This is the upper side member of a cart for stacks of sheet metal. Each cart has two, 120 a year.

Measure from the cart's middle. Six legs of 80 mm square tube stand under the member, at 391, 1,173 and 1,955 mm to each side. Cross tubes 80 mm high meet its inner face at the same six places and bring in the load. A 4 mm deck lies on top. It is 3,990 mm long, and its edge is 40 mm outside the legs' centre line. Each end of the member gets a 4 mm cap, which should finish flush with the deck.

The stack weighs 3 t. There are no diagonals, so the end bays work as a stiff frame, and the member there must pass about 5.4 kN of shear from one leg to the next. Another loaded cart runs underneath, so the member may not hang below the cross tubes.

With no diagonals, the member bends in an S between the legs. The clear bay is 702 mm, so 5.4 kN x 351 mm gives 1.9 kNm at each leg. An 80 x 80 x 4 mm box tube in S235 takes that at about 68 MPa, which leaves room for uneven stacks.

The square section also fits everything it meets. It is as wide as the legs, so their side walls stand under its own. Only the welds across the member lie on its flat underside: along its sides they must fill the grooves at its 8 mm corners, and at each end the last leg's outer wall stands under the cap and is welded to it. It is as high as the cross tubes, so deck and underside are each in one plane and nothing hangs into the lower cart's way. Its outer face lies at the deck's edge.

It is sawn to 3,982 mm. With a 4 mm cap at each end it matches the 3,990 mm deck. There are no holes: the caps seal the tube, and welds do all the joining.

The model, in build123d:

```python
"""High long tube."""

from build123d import *

def box_tube(w, h, wall, r):
    return {"type": "box", "w": w, "h": h, "wall": wall, "r": r}


DECK_WALL = 4
HIGH_DECK = (2000, 3990)
HIGH_TUBE = box_tube(80, 80, 4, 8)


def profile(section, less=0):
    """A stock section across X; less is taken off its top."""
    kind = section["type"]
    with BuildSketch(Plane.YZ) as sketch:
        if kind == "box":
            RectangleRounded(section["w"], section["h"], section["r"])
            offset(amount=-section["wall"], mode=Mode.SUBTRACT)
        elif kind == "rect":
            with Locations((0, -less / 2)):
                Rectangle(section["w"], section["h"] - less)
        elif kind == "channel":
            Rectangle(section["w"], section["h"], align=(Align.CENTER, Align.MIN))
            with Locations((0, section["wall"])):
                Rectangle(section["w"] - 2 * section["wall"], section["h"], align=(Align.CENTER, Align.MIN), mode=Mode.SUBTRACT)
        else:
            Circle(section["d"] / 2)
            if kind == "tube":
                Circle(section["d"] / 2 - section["wall"], mode=Mode.SUBTRACT)
    return sketch.sketch


def bar(section, length, less=0):
    extrude(profile(section, less), amount=length / 2, both=True)


section = HIGH_TUBE
length = HIGH_DECK[1] - 2 * DECK_WALL

with BuildPart() as piece:
    bar(section, length)

result = piece.part
```
